- Holds a belt idler at its height below a thin sheet. Each machine has five: 2,000 a year.
- Datum: the sheet's underside, on the axis of an M5 stud or screw.
- The belt's middle runs 16.5 mm below the sheet. The idler is 8.5 mm wide over its inner race, which has a 5 mm bore and is 8 mm across. The wheel around the race turns and must not be touched.
- A lock nut under the idler clamps the stack.
- At one place the screw sits in a slot 5.5 mm wide that lets it move 4 mm.
- Load: 140 N sideways from the belt, at its middle. The sheet is as thin as 1.21 mm.
- A moving plate passes 6 mm below the sheet, its edge 10 mm from the axis.

Length follows from the belt: 16.5 mm less half the idler gives 12.25 mm. The part is round with a central hole, so it is turned, drilled and parted from 6061 bar, then faced to length.

The belt pulls 140 N at 16.5 mm from a thin sheet, a moment of 2.3 N m. A foot 22 mm across takes it at an edge 11 mm from the axis with 210 N; a plain 12 mm spacer would press with 385 N at 6 mm. The foot also covers the slot with the screw at either end.

The foot is only 3 mm thick, and below it the body narrows to 12 mm, which clears the passing plate by 4 mm. At the far end a cone runs down to a 7 mm nose, so that it bears on the 8 mm race and never on the wheel. The 5.1 mm bore fits the stud closely.

The model, in CadQuery:

```python
"""Idler spacer, drawn upside down: z = 0 is the sheet's underside, and z points down from it to the idler."""

import cadquery as cq

IDLER_W = 8.5
BELT_DROP = 16.5  # from the sheet that carries motor and idlers to the middle of the belt
SPACER_D, SPACER_NOSE, SPACER_BORE, SPACER_L = 12, 7, 5.1, BELT_DROP - IDLER_W / 2
SPACER_FOOT, SPACER_FOOT_T = 22, 3  # spreads the belt's pull over the sheet

foot, r, nose, bore = SPACER_FOOT / 2, SPACER_D / 2, SPACER_NOSE / 2, SPACER_BORE / 2
spacer = (
    cq.Workplane("XZ")
    .polyline([
        (bore, 0),
        (foot, 0),
        (foot, SPACER_FOOT_T),
        (r, SPACER_FOOT_T),
        (r, SPACER_L - (r - nose)),
        (nose, SPACER_L),
        (bore, SPACER_L),
    ])
    .close()
    .revolve(360, (0, 0, 0), (0, 1, 0))
)

result = spacer
```
